Hold a griddle's temperature controller, its on-off switch and two lamps where the cook can reach them, in front of a steel wall. Two M5 studs stand out of the wall, 80 mm apart, one above the other. Beside them, 13 mm to the left, is a cover; 78 mm to the right is the cabinet's side. The controller has an M10 bush, a 3 mm locating pin 10 mm below it, a 48 mm square body and a 27 mm knob, turned through 270 degrees for 200 to 400 °F. The switch has an M22 bush with a 2.9 mm key reaching 12.7 mm above its axis, and a 29 mm front; the lamps have M10 bushes and 13 mm fronts. Terminals reach 36 mm behind the panel's front face and need wiring room. The cook may push with 50 N. Quantity: 1,200 yearly.

Everything must hang from two studs on one side, so I bend a Z from 3 mm 304: a 22 mm foot on the wall, a web coming forward, and a face of 54 x 110 mm. It is laser cut and takes two bends.

The face's front stands 71.5 mm off the wall, which leaves 35 mm behind the terminals for wires. A push of 50 N on the switch, 43 mm to the side of the studs, gives 2,150 Nmm. Over the foot's section, less its two 7 mm holes, that is 15 MPa, far below the 205 MPa at which 304 yields.

The dial sits at the bottom, the lamps side by side above it, and the switch on top. The bend beside them takes 6 mm of the face and the controller's body 48 mm, so the face is 54 mm wide. On a face of 53 mm the body would reach 1 mm into the bend, where the metal rises 0.17 mm, and would not sit flat. A bend that lands half a millimetre off lifts it by only 0.04 mm. A 3.3 mm hole takes the controller's pin and a 3.2 mm slot the switch's key, so neither turns with its knob. Nine marks, 0.3 mm deep, lie just outside the knob's skirt, one for every 25 °F.

The model, in CadQuery:

```python
"""Control bracket, in the griddle's coordinates.

x = 0 is the cabinet's middle, y = 0 its front face, z = 0 lies 12 mm under its floor.
The wall's face is at y = 119.5, and the studs are at x = 366, z = 45 and 125.
"""

import cadquery as cq

T = 1.5
HEAVY = 3
PLAY = 0.3
BOX_D = 121
WALL = BOX_D - T
STUD_HOLE = 7
M10F = (10, 1)
M22F = (22, 1)
DASH_X, DASH_Y, DASH_Z, DASH_FOOT = (379, 433), 48, (30, 140), 22
DIAL, SWITCH, LAMPS = (409, 58), (409, 120), [(401, 91), (417, 91)]  # the controller's body, 48 wide, starts where the bend ends
DIAL_PIN, SWITCH_KEY = 10, (3.2, 13)  # keep the controller and the switch from turning
DIAL_SWEEP, DIAL_TICKS, TICK = 270, 9, (15, 19)  # 200 to 400 F in steps of 25
STUDS = [(DASH_X[0] - 13, z) for z in (45, 125)]

# A bent strip: foot on the wall, web, and front panel
near = [(DASH_X[0] - DASH_FOOT, WALL - HEAVY), (DASH_X[0], WALL - HEAVY), (DASH_X[0], DASH_Y), (DASH_X[1], DASH_Y)]
far = [(DASH_X[0] - DASH_FOOT, WALL), (DASH_X[0] + HEAVY, WALL), (DASH_X[0] + HEAVY, DASH_Y + HEAVY), (DASH_X[1], DASH_Y + HEAVY)]
bracket = (
    cq.Workplane("XY", origin=(0, 0, DASH_Z[0]))
    .polyline(near + far[::-1])
    .close()
    .extrude(DASH_Z[1] - DASH_Z[0])
)
for point, r in ((near[1], HEAVY), (far[1], 2 * HEAVY), (far[2], HEAVY), (near[2], 2 * HEAVY)):
    corner = cq.selectors.NearestToPointSelector((*point, sum(DASH_Z) / 2))
    bracket = bracket.edges(corner).fillet(r)

# Stud holes in the foot
bracket = bracket.cut(
    cq.Workplane("XZ", origin=(0, WALL, 0)).pushPoints(STUDS).circle(STUD_HOLE / 2).extrude(HEAVY)
)

# Openings in the front panel
bracket = (
    bracket.copyWorkplane(cq.Workplane("XZ", origin=(0, DASH_Y, 0)))
    .pushPoints([DIAL, *LAMPS])
    .circle((M10F[0] + PLAY) / 2)
    .cutBlind(-HEAVY)
    .pushPoints([SWITCH])
    .circle((M22F[0] + PLAY) / 2)
    .cutBlind(-HEAVY)
    .pushPoints([(DIAL[0], DIAL[1] - DIAL_PIN)])
    .circle((3 + PLAY) / 2)
    .cutBlind(-HEAVY)
    .pushPoints([(SWITCH[0], SWITCH[1] + SWITCH_KEY[1] / 2)])
    .rect(*SWITCH_KEY)
    .cutBlind(-HEAVY)
)

# Engraved scale around the dial
ticks = (
    cq.Workplane("XZ", origin=(DIAL[0], DASH_Y, DIAL[1]))
    .polarArray(sum(TICK) / 2, 90 - DIAL_SWEEP / 2, DIAL_SWEEP, DIAL_TICKS)
    .rect(TICK[1] - TICK[0], 0.3)
    .extrude(-0.3)
)

result = bracket.cut(ticks)
```
